A light tie runs from a multicopter's landing leg to the outer end of a fixed arm, to steady it. The arm carries its thrust without help. Both fixings are level faces that look down, each with an M6 thread. From the centre of the lower face, the upper one lies 310 mm out and 81.5 mm up. At full thrust the arm's end rises about 1 mm, and the tie must follow; allow 500 N along the line between the threads. It hangs in the open, in spray, and 160 a year are wanted.

Two level faces at different heights call for a member that starts flat, climbs and ends flat. A 12 × 1.5 mm tube does this with two equal bends of about 21° on a 36 mm radius. Its ends are pressed shut into flats 3 mm thick and about 18 mm wide, each with a 6.6 mm hole, so it needs no separate end fittings.

The bends take the tube up to 15.7 mm off the line of pull. At 500 N that makes 7.9 N m on 116 mm³, or 68 MPa, plus 10 MPa of direct pull. 5052-H32 yields at about 190 MPa, and it is ductile enough to be bent and flattened, which a harder alloy might not survive.

The offset also lets the tie give a little as the arm rises, where a straight bar would be stiffer.

CAD program (FreeCAD, mm):

```python
"""Long stay. A tube with two bends and both ends pressed shut; the origin is the upper face of the lower eye."""

import math
import FreeCAD as App
import Part
from FreeCAD import Vector

ARM_Z = 900
MOTOR_CIRCLE = 2520
ARMS = 8
NODE = (157, 219)  # where the two arms of a corner meet
HINGE_TO_ROTOR = 660
ARM_SIDE = 55
STAY_SCREW = 34  # from the hinge at the fixed arm's outer end, inboard to the upper thread
STAY_D, STAY_WALL, STAY_R = 12, 1.5, 36
STAY_EYE, STAY_FLAT, STAY_LEAD = 10, 22, 40  # end to hole, pressed length, hole to bend
SKID_X = 484
SKID_Z = 24
LEG_Y = 232
LEG_LEAN = 21.5
ANCHOR_Z = 798
ANCHOR_T = 14
ANCHOR_HOLE = (20, 25)
CLEAR = {3: 3.4, 4: 4.5, 5: 5.5, 6: 6.6}
X, Y, Z = Vector(1, 0, 0), Vector(0, 1, 0), Vector(0, 0, 1)


def sin(degrees):
    return math.sin(math.radians(degrees))


def cos(degrees):
    return math.cos(math.radians(degrees))


def tan(degrees):
    return math.tan(math.radians(degrees))


def leg_x(z):
    return SKID_X - (z - SKID_Z) * tan(LEG_LEAN)


def stay_ends():
    """The upper faces of a stay's two eyes: under the fixing on the leg, and under the fixed arm's outer end."""
    x, y = MOTOR_CIRCLE / 2 * cos(180 / ARMS), MOTOR_CIRCLE / 2 * sin(180 / ARMS)
    azimuth = math.degrees(math.atan2(y - NODE[1], x - NODE[0]))
    inboard = HINGE_TO_ROTOR + STAY_SCREW
    foot = Vector(leg_x(ANCHOR_Z) + ANCHOR_HOLE[0], LEG_Y - ANCHOR_HOLE[1], ANCHOR_Z - ANCHOR_T / 2)
    head = Vector(x - inboard * cos(azimuth), y - inboard * sin(azimuth), ARM_Z - ARM_SIDE / 2)
    return foot, head


def stay_bends():
    """The angle of a stay's two bends, and the straight between them."""
    foot, head = stay_ends()
    run, rise = math.hypot(head.x - foot.x, head.y - foot.y) - 2 * STAY_LEAD, head.z - foot.z - 2 * STAY_R
    straight = math.sqrt(run**2 + rise**2 - (2 * STAY_R) ** 2)
    return math.degrees(math.atan2(rise, run) + math.atan2(2 * STAY_R, straight)), straight


angle, straight = stay_bends()
r, flat_t, flat_w = STAY_D / 2, 2 * STAY_WALL, math.pi * (STAY_D - STAY_WALL) / 2 + STAY_WALL
pressed = STAY_FLAT - STAY_EYE
start = pressed + 1.2 * STAY_D
knee = Vector(STAY_LEAD + STAY_R * sin(angle), 0, STAY_R * (1 - cos(angle)) - r)
slope = Vector(cos(angle), 0, sin(angle))
crest = knee + slope * straight
end = crest + Vector(STAY_R * sin(angle), 0, STAY_R * (1 - cos(angle)))
eye = end + Vector(STAY_LEAD, 0, r)


def bent_rod(radius):
    """A round bar along the stay's centre line, between the two pressed ends."""
    lead = Vector(STAY_LEAD, 0, -r)
    length = STAY_LEAD - start
    lower = Part.Face(Part.Wire(Part.makeCircle(radius, lead, X)))
    upper = Part.Face(Part.Wire(Part.makeCircle(radius, end, X)))
    pieces = [
        lower.revolve(lead + Z * STAY_R, -Y, angle),
        Part.makeCylinder(radius, straight, knee, slope),
        upper.revolve(end - Z * STAY_R, -Y, angle),
        Part.makeCylinder(radius, length, end, X),
    ]
    return Part.makeCylinder(radius, length, Vector(start, 0, -r), X).multiFuse(pieces).removeSplitter()


def round_point(a):
    return Vector(start, r * cos(a), -r + r * sin(a))


def pressed_end():
    """The lower end: from the round tube to the flat, with the eye's hole at the origin."""
    side = (flat_w - flat_t) / 2
    a, b = Vector(pressed, side, 0), Vector(pressed, -side, 0)
    c, d = Vector(pressed, -side, -flat_t), Vector(pressed, side, -flat_t)
    flat = [
        Part.LineSegment(a, b).toShape(),
        Part.Arc(b, Vector(pressed, -flat_w / 2, -flat_t / 2), c).toShape(),
        Part.LineSegment(c, d).toShape(),
        Part.Arc(d, Vector(pressed, flat_w / 2, -flat_t / 2), a).toShape(),
    ]

    # the round end in four arcs, one for each edge of the flat
    corner = math.degrees(math.atan2(flat_t / 2, side))
    stops = [0, 180 - corner, 180 + corner, 360 - corner, 360]
    mouth = [
        Part.Arc(round_point(p), round_point((p + q) / 2), round_point(q)).toShape()
        for p, q in zip(stops, stops[1:])
    ]

    flat_face = Part.Face(Part.Wire(flat))
    faces = [Part.makeRuledSurface(m, f) for m, f in zip(mouth, flat)]
    faces += [Part.Face(Part.Wire(mouth)), flat_face]
    taper = Part.makeSolid(Part.makeShell(faces))
    tongue = flat_face.extrude(X * -STAY_FLAT)
    hole = Part.makeCylinder(CLEAR[6] / 2, flat_t + 2, Vector(0, 0, -flat_t - 1))
    return taper.fuse(tongue.cut(hole))


tube = bent_rod(r).cut(bent_rod(r - STAY_WALL))
lower_end = pressed_end()
upper_end = lower_end.transformed(App.Placement(eye, App.Rotation(Z, 180)).toMatrix())
stay = tube.multiFuse([lower_end, upper_end]).removeSplitter()

result = stay
Part.show(result)
```
